The first gear on the brush motor of a robot vacuum is yours to design; we build 100,000 robots a year with one each.

It sits on a 2.3 mm motor shaft with a flat 0.8 mm from the shaft's centre. It drives a PA6 wheel of 42 teeth, module 0.6, 20 degree pressure angle, profile shift −0.25, at 16.2 mm between centres. That wheel's teeth lie from 6.0 to 9.7 mm above the motor's mounting face. The case floor ends at 1.5 mm and the cover begins at 10.0 mm from the same face. The shaft's flat runs from 1.7 mm to the shaft's end at 9.7 mm.

The motor runs at about 9,500 rpm and gives up to 43 mN m when the brush jams. The gear must not work its way off the shaft. Grease may be sparse, and the noise is heard in a living room.

With 16.2 mm between centres and module 0.6, the pair has 54 teeth, so this gear has 12. So few teeth would be undercut at the root. A profile shift of +0.25 thickens them and matches the wheel's −0.25.

I mould it in acetal, which runs quietly on PA6 with little grease. At a jam the teeth carry 0.043 / 0.0036 = 12 N over 3.5 mm of shared width, roughly 17 MPa at the root.

The bore copies the shaft and its flat, 0.02 mm smaller on diameter, for a press fit. The flat carries the torque even if the press relaxes. The gear is 7.7 mm long, from 1.8 to 9.5 mm. It nearly fills the space between case floor and cover, so it can't walk off the shaft. The last 0.5 mm under the cover leaves room for the gate's stub, which lies beside the bore.

CAD program (FreeCAD, mm):

```python
"""Roller pinion."""

import FreeCAD as App
import Part
from FreeCAD import Vector
from math import acos, cos, degrees, pi, radians, sin, tan

PIN_PRESS = 0.02
BACKLASH = 0.16  # modules
VESTIGE = 0.5
SHIFT = 0.25
ROLLER_MOTOR = (27.7, 38.0, 2.3, 16.0)
ROLLER_STAGES = [(0.6, 12, 42), (0.7, 12, 30), (0.7, 30, 24)]
CASE_DEPTH = 10.0


def polar(r, angle):
    return Vector(r * cos(radians(angle)), r * sin(radians(angle)), 0)


def gear_outline(module, teeth, shift):
    """Involute teeth of 20 degrees, the first on +x."""
    pitch, involute = module * teeth / 2, lambda a: tan(a) - a
    base, tip, root = pitch * cos(radians(20)), pitch + module * (0.95 + shift), pitch - module * (1.25 - shift)
    half = lambda r: degrees((pi / 2 + 2 * shift * tan(radians(20)) - BACKLASH / 2) / teeth + involute(radians(20)) - involute(acos(min(base / r, 1))))
    radii = (root, (max(base, root) + tip) / 2, tip)
    edges = []
    for k in range(teeth):
        at = 360 * k / teeth
        rising, falling = [polar(r, at - half(r)) for r in radii], [polar(r, at + half(r)) for r in radii[::-1]]
        edges += [Part.Arc(*rising).toShape(),
                  Part.LineSegment(rising[2], falling[0]).toShape(),
                  Part.Arc(*falling).toShape(),
                  Part.LineSegment(falling[2], polar(root, at + 360 / teeth - half(root))).toShape()]
    return Part.Face(Part.Wire(edges))


def flatted(d, z0, z1, grow=0.0):
    """A motor shaft with its flat."""
    rod = Part.makeCylinder(d / 2 + grow, z1 - z0, Vector(0, 0, z0))
    flat = Part.makeBox(d, 2 * d, z1 - z0 + 2, Vector(0.35 * d + grow, -d, z0 - 1))
    return rod.cut(flat)


ROLLER_LEVELS = [(1.8, 5.6), (6.0, 9.7)]
stage = ROLLER_STAGES[0]
shaft = ROLLER_MOTOR[2]
z0 = ROLLER_LEVELS[0][0]
z1 = CASE_DEPTH - VESTIGE

pinion = gear_outline(stage[0], stage[1], SHIFT).translated(Vector(0, 0, z0)).extrude(Vector(0, 0, z1 - z0))
pinion = pinion.cut(flatted(shaft, z0, z1, -PIN_PRESS / 2))

result = pinion
Part.show(result)
```
